Each rotor's speed controller needs a housing that keeps rain out and heat moving. The motor stands on the housing's lid, so 172 N of thrust passes this joint.

Datum: rotor axis, x outward, z from the clamp's flat top below you.

- Clamp: 50 mm wide, x = -44 to 44. Four M3 screws rise through you into the lid at x = ±24, y = ±21. Leads enter by a 16 mm bung at x = 33.
- Lid: 127 x 54 mm, from x = -83 to 44, seated at z = 17.5. Its spigot is 121.8 x 48.8 and 3 deep, with a 1 mm O-ring round it. A fifth M3 screw enters it at x = -77.
- Board: 113.5 x 46 x 1.6 mm, from x = -73.5, on M2.5 screws at x = -34.5 and 33, y = ±19.5. Its switches lie on both sides of x = -34.5 and give their heat off through the board's bare underside; lead joints stick out there at x = -34.5. It carries 28 A continuously.
- A transport clip passes under you inboard of x = -48, up to z = 0.7.

Volume: 1,800 a year.

Heat has to leave through the floor, and the seal needs a true rim, so I mill the box from 6061. A casting would need both faces machined as well.

Walls are 2.5 mm. The board's seats are at z = 6.7. Under the switches the floor rises to z = 5.5, which leaves 1.2 mm for thermal pads of 1.5 mm, squeezed by a fifth. A slot 8 mm wide drops back to z = 2.5 under the lead joints, and so does the floor beyond x = -12.

Inboard of x = -45 the underside is stepped up by 4 mm, so the clip clears it by 3.3 mm. The floor there is 1.5 mm thick.

The rim has a rebate 1.2 mm wide and 0.8 deep, in which the lid's underside squeezes the O-ring by a fifth. The thrust does not load the walls in tension: the four long screws pass through clearance holes from clamp to lid. The board's seats run into the walls with the cutter's own radius.

The rim's O-ring alone does not keep the rain out: nine screw holes run through the floor into the box, and the five for M3 leave a gap of 0.2 mm round their screws. So at assembly, all five get a thin ring of silicone sealant under their screws' heads. The four over the clamp get a second one between floor and clamp, as water can come in along that joint as well as up the clamp's own holes. The sealant is a neutral-cure one, as the acid that the common kind gives off would corrode the board. The screws are tightened while it is wet, so that floor and clamp still meet metal to metal and the heat gets across. The lid comes off only when these five screws are out, so the rings are renewed each time the box is opened. The four M2.5 screws get threadlocker, which fills their threads.

The model, in CadQuery:

```python
"""Controller box."""

import math
import cadquery as cq

CLEAR = {2.5: 2.9, 3: 3.4, 4: 4.5, 5: 5.5}  # clearance holes by thread
POD_SCREWS = [(x, y) for x in (-24, 24) for y in (-21, 21)]
POD_CABLE_X = 33
POD_CABLE_D = 16
BOX_X, BOX_W, BOX_H, BOX_CORNER = (-83, 44), 54, 17.5, 4
BOX_NICK = (16, 12, 1.5, 1.2)  # in the lower edge over each pod screw and at the outer end: the cutter's slot, how far it bites and how high
BOX_WALL, BOX_FLOOR, BOX_INSIDE_R, BOX_TAIL_X = 2.5, 2.5, 4.5, -77
TAIL_X, TAIL_RISE = -45, 4  # the tail's underside is stepped up, so that the clip's jaw passes under it
SEAL_REBATE = (1.2, 0.8)
ESC_RISE = 4.2
ESC_BOSS_D = 6
BENCH_X, BENCH_SLOT = -12, (8, 31)  # the floor is raised under the bridge, but for a slot under the phase leads' joints
PAD_GAP = 1.2
PHASE_X = -34.5
ESC_SCREWS = [(x, y) for x in (PHASE_X, 33) for y in (-19.5, 19.5)]
BENCH_H = BOX_FLOOR + ESC_RISE - PAD_GAP


def rounded_rect(x, length, width, corner):
    return cq.Sketch().push([(x, 0)]).rect(length, width).reset().vertices().fillet(corner).reset()


def prism(plan, z, height):
    return cq.Workplane("XY", origin=(0, 0, z)).placeSketch(plan).extrude(height)


def box_plan(inset, corner):
    return rounded_rect(sum(BOX_X) / 2, BOX_X[1] - BOX_X[0] - 2 * inset, BOX_W - 2 * inset, corner)


def box_wells():
    """Where the floor lies low: beyond the bench, and in the slot across it."""
    end = BOX_X[1] - BOX_WALL
    well = rounded_rect((BENCH_X + end) / 2, end - BENCH_X, BOX_W - 2 * BOX_WALL, BOX_INSIDE_R)
    slot = rounded_rect(PHASE_X, *BENCH_SLOT, 2.5)
    return prism(well, BOX_FLOOR, BOX_H).union(prism(slot, BOX_FLOOR, BOX_H))


def box_bosses():
    """The board's seats: each runs into the wall beside it, with the cutter's radius."""
    height = BOX_FLOOR + ESC_RISE
    seats = (
        cq.Workplane("XY")
        .pushPoints([(x, math.copysign(BOX_W / 2, y)) for x, y in ESC_SCREWS])
        .slot2D(BOX_W - 2 * abs(ESC_SCREWS[0][1]) + ESC_BOSS_D, ESC_BOSS_D, 90)
        .extrude(height)
    )
    free = (
        prism(seal_plan(0), 0, height)
        .cut(seats)
        .faces(">Z")
        .wires()
        .toPending()
        .offset2D(-2.1)
        .offset2D(2.1)
        .extrude(-height, combine=False)
    )
    return prism(box_plan(BOX_WALL / 2, BOX_INSIDE_R), 0, height).cut(free)


def seal_plan(out):
    """The box's inner wall, moved out into the rim."""
    return box_plan(BOX_WALL - out, BOX_INSIDE_R + out)


def box_nicks():
    length, width, bite, height = BOX_NICK
    sides = (
        cq.Workplane("XY")
        .pushPoints([(x, math.copysign((BOX_W + width) / 2 - bite, y)) for x, y in POD_SCREWS])
        .slot2D(length, width)
        .extrude(height)
    )
    end = (
        cq.Workplane("XY")
        .center(BOX_X[1] + width / 2 - bite, 0)
        .slot2D(length, width, 90)
        .extrude(height)
    )
    return sides.union(end)


tail_step = cq.Workplane("XY", origin=(TAIL_X - BOX_W / 2, 0, 0)).box(
    BOX_W, BOX_W, TAIL_RISE, centered=(True, True, False)
)

box = (
    prism(box_plan(0, BOX_CORNER), 0, BOX_H)
    .cut(prism(seal_plan(0), BENCH_H, BOX_H))
    .cut(box_wells())
    .cut(prism(seal_plan(SEAL_REBATE[0]), BOX_H, -SEAL_REBATE[1]))
    .union(box_bosses())
    .cut(tail_step)
    .cut(box_nicks())
)

result = (
    box.faces(">Z")
    .workplane(origin=(0, 0, 0))
    .pushPoints(ESC_SCREWS)
    .hole(2.5)  # tapped right through; threadlocker seals them
    .pushPoints(POD_SCREWS + [(BOX_TAIL_X, 0)])
    .hole(CLEAR[3])  # sealed at assembly with neutral-cure silicone
    .pushPoints([(POD_CABLE_X, 0)])
    .hole(POD_CABLE_D)
)
```
